One side of a robot's wrist is an open belt room. It needs a lid that keeps out spatter and splashes and holds the user's hoses.

- Datum: the wrist's bending axis and the lid's joint face; x runs toward the arm.
- The room is 64 mm wide. It is round about the axis in front and ends at x = 161. The rim outside it is 80.6 mm wide at the joint, rounded in front.
- The rim has M4 threads at (−25.5, ±25.5), (70, ±36) and (162, ±36). A gasket lies between.
- A belt pulley on the axis, 42 mm across, stands 3.9 mm proud of the joint face.
- Two hose holders are needed, one near the lid's middle and one near its arm end, each on two M4 screws 44 mm apart. No thread may open into the belt room.
- Hoses tug at the holders with every move.
- 1,500 a year.

The lid needs thick spots for threads and thin areas between, which suits a casting. At 1,500 a year a gravity die pays, and A356 keeps weight off the wrist.

The rim is 4 mm thick under the six screws. Inside it the lid rises to 10 mm and is hollowed to 5.5, which leaves 4.5 mm of metal and clears the pulley by 1.6 mm.

Hose pads stand at x = 56 and 148, 15 mm high, so that blind M4 threads fit above the belt room. The drilled holes end 6.1 mm above the joint face. Over the plain hollow only 0.6 mm would remain, so a pip under each thread comes down to 4 mm and leaves 2.1. Frames round the pads join each pair of threads.

The rim has 3° of draft and the hollow 20°. The joint face and the rear end are milled. A raised middle field, dished flanks, a small boss and a curved rib complete the outside.

The part in CadQuery (millimetres):

```python
"""A6 cover."""

import math
import cadquery as cq

PITCH = 0.7
FINE_STOCK = 1.5
FORK_HALF = 42
POCKET_HALF = 32
COVER_END = 170
COVER_RIM = 4
COVER_HEIGHT = 10
COVER_PAD, STRIP_FIXING, COVER_BOSS = 15, [(0, -22), (0, 22)], (15, 24)
COVER_PIP = (4.5, 4)  # inside, under each thread of the pads: radius, height over the joint face
COVER_PADS = (56, COVER_END - 22)


def polar(r, angle):
    return r * math.cos(math.radians(angle)), r * math.sin(math.radians(angle))


def oblong(z, u0, u1, v0, v1, r):
    """A rounded rectangle at height z."""
    return (
        cq.Workplane("XY", origin=((u0 + u1) / 2, (v0 + v1) / 2, z))
        .rect(u1 - u0 - 2 * r, v1 - v0 - 2 * r)
        .offset2D(r)
    )


def cheek_outline(z, half, end, r):
    """A half round about the origin, run out to a straight end with rounded corners."""
    return (
        cq.Workplane("XY", origin=(0, 0, z))
        .moveTo(0, -half)
        .lineTo(end - r, -half)
        .tangentArcPoint((r, r))
        .lineTo(end, half - r)
        .tangentArcPoint((-r, r))
        .lineTo(0, half)
        .threePointArc((-half, 0), (0, -half))
        .close()
    )


# the casting
rim = (
    cheek_outline(-FINE_STOCK, FORK_HALF - 1, COVER_END, 6)
    .extrude(COVER_RIM + 1 + FINE_STOCK, taper=3)
    .faces(">Z").edges().fillet(1.5)
)
dome = (
    cheek_outline(COVER_RIM, POCKET_HALF + 1, COVER_END - 2, 8)
    .extrude(COVER_HEIGHT - COVER_RIM, taper=25)
    .faces(">Z").edges().fillet(2)
)
pocket = (
    cheek_outline(-FINE_STOCK, POCKET_HALF - 4, COVER_END - 11, 8)
    .extrude(COVER_HEIGHT - 4.5 + FINE_STOCK, taper=20)
    .faces(">Z").edges().fillet(2)
)
part = rim.union(dome).cut(pocket)

front, rear = COVER_PADS
for v0, v1 in ((-60, -22), (22, 60)):  # between the pads the flanks are dished, and the middle is raised
    part = part.cut(
        oblong(COVER_HEIGHT, front + 17, rear - 15, v0, v1, 14)
        .extrude(COVER_RIM + 2 - COVER_HEIGHT, taper=65)
    )
part = part.union(oblong(COVER_HEIGHT, front + 24, rear - 24, -14, 14, 2).extrude(1, taper=10))
part = part.union(
    cq.Workplane("XY", origin=(*COVER_BOSS, COVER_HEIGHT - 2)).circle(4.5).extrude(3.5, taper=10)
)

for u in COVER_PADS:  # framed pads for hose holders
    part = part.union(
        oblong(COVER_HEIGHT - 2, u - 13, u + 13, -29, 29, 6)
        .extrude(COVER_PAD - COVER_HEIGHT + 2, taper=5)
    )
    part = part.cut(
        oblong(COVER_PAD, u - 9, u + 9, -25, 25, 3)
        .extrude(COVER_HEIGHT + 0.5 - COVER_PAD, taper=8)
    )
    for _, v in STRIP_FIXING:
        part = part.union(
            cq.Workplane("XY", origin=(u, v, COVER_HEIGHT))
            .circle(4.6)
            .extrude(COVER_PAD - COVER_HEIGHT, taper=5)
        )
        part = part.union(
            cq.Workplane("XY", origin=(u, v, COVER_HEIGHT - 4))
            .circle(COVER_PIP[0])
            .extrude(COVER_PIP[1] - (COVER_HEIGHT - 4), taper=20)
        )

# the curved rib round the wrist's bending axis
rib = (
    cq.Workplane("YZ")
    .polyline([
        (21, COVER_HEIGHT - 1),
        (26, COVER_HEIGHT - 1),
        (25, COVER_HEIGHT + 2),
        (22, COVER_HEIGHT + 2),
    ])
    .close()
    .revolve(180, (0, 0, 0), (0, 1, 0))
)
part = part.union(rib)

# machined faces: the joint face and the end
part = part.cut(cq.Workplane("XY").rect(500, 200).extrude(-30))
part = part.cut(cq.Workplane("YZ", origin=(COVER_END - 0.5, 0, 0)).rect(200, 100).extrude(30))

# screw seats and screw holes
cover_spots = [polar(36, 135), polar(36, 225), *[(u, v) for u in (70, COVER_END - 8) for v in (-36, 36)]]
part = (
    part.copyWorkplane(cq.Workplane("XY", origin=(0, 0, COVER_HEIGHT)))
    .pushPoints(cover_spots)
    .cboreHole(4.5, 8, COVER_HEIGHT - COVER_RIM)
)

# pad threads: M4, with the core drilled three pitches deeper
d, depth = 4, 6.2
core = d - PITCH
thread = (
    cq.Workplane("XZ")
    .polyline([
        (0, 0),
        (d / 2, 0),
        (d / 2, -depth),
        (core / 2, -depth),
        (core / 2, -depth - 3 * PITCH),
        (0, -depth - 3 * PITCH - core * 0.18),
    ])
    .close()
    .revolve(360, (0, 0, 0), (0, 1, 0))
)
for u in COVER_PADS:
    for _, v in STRIP_FIXING:
        part = part.cut(thread.translate((u, v, COVER_PAD)))

result = part
```
